Beside the upright motor that spins a robot's weapon stands this part, one on each side. It keeps two decks apart and holds an end of the plate that lies on the motor's front face.

Datum: the lower deck's upper face, on the motor's axis seen from the side. The upper deck's underside is at 28 mm. Both decks are 2.5 mm plywood with a slot 9.92 mm long fore and aft and 2.5 mm wide, centred on the axis. The plate over the motor ends in a tab 8 mm wide and 2.5 mm thick, its underside at 20 mm, also centred on the axis.

The weapon sweeps up to 18 mm ahead of the axis, so stay well short of that. Behind, the battery holder and the motor's leads come to 8.1 mm from the axis. A hand on the upper deck may put 30 N on one post. We need 40,000 a year.

Everything that this part meets is a 2.5 mm slot or tab, so it is laser-cut from 2.5 mm plywood with the face grain upright, along the load.

It is 28 mm high between shoulders, with a 10 mm tab at each end, 0.08 mm tight and flush with the deck's far face. Corners have a 0.4 mm lead-in. A slot 7.92 x 2.5 mm, its middle 21.25 mm above the lower deck, grips the plate's tab.

The body is 18 mm long, from 7.5 mm behind the axis to 10.5 ahead, which stays 7.5 mm short of the weapon's reach and 0.6 mm clear of the battery holder and leads. That length leaves 3.5 and 6.5 mm of wood beside the slot. A 30 N push gives 30 / (10 x 2.5) = 1.2 MPa there, and 1.5 MPa on the 8 mm of shoulder that rests on the deck. Neither comes near crushing the wood.

The model, in CadQuery:

```python
"""Post, seen from the side: x points ahead from the motor's axis, y up from midway between the decks, 14 mm above the lower deck's upper face."""

import cadquery as cq

PLY = 2.5  # set, with the kerf, to each batch of sheet as measured
GRIP = 0.08  # interference in plywood
LEAD_IN = 0.4  # on the corners of tabs
CAN_L = 25
LOWER_Z, DECK_GAP = 16.5, 28
FLOOR_Z = LOWER_Z + PLY
MID_Z = FLOOR_Z + DECK_GAP / 2
WALL_TAB = 8
POST_L = 18
POST_TAB = 10
MOTOR_FACE_Z = LOWER_Z - PLY + CAN_L


def tabs(length, over):
    """A pair of tabs, pointing up and down y, with their lead-ins."""
    return cq.Workplane("XY").rect(length, over).extrude(PLY).edges("|Z").chamfer(LEAD_IN)


post = (
    cq.Workplane("XY")
    .moveTo(1.5, 0)
    .rect(POST_L, DECK_GAP)
    .extrude(PLY)
    .union(tabs(POST_TAB, DECK_GAP + 2 * PLY))
    .moveTo(0, MOTOR_FACE_Z + PLY / 2 - MID_Z)  # for the motor clamp
    .rect(WALL_TAB - GRIP, PLY)
    .cutBlind(PLY)
)

result = post
```
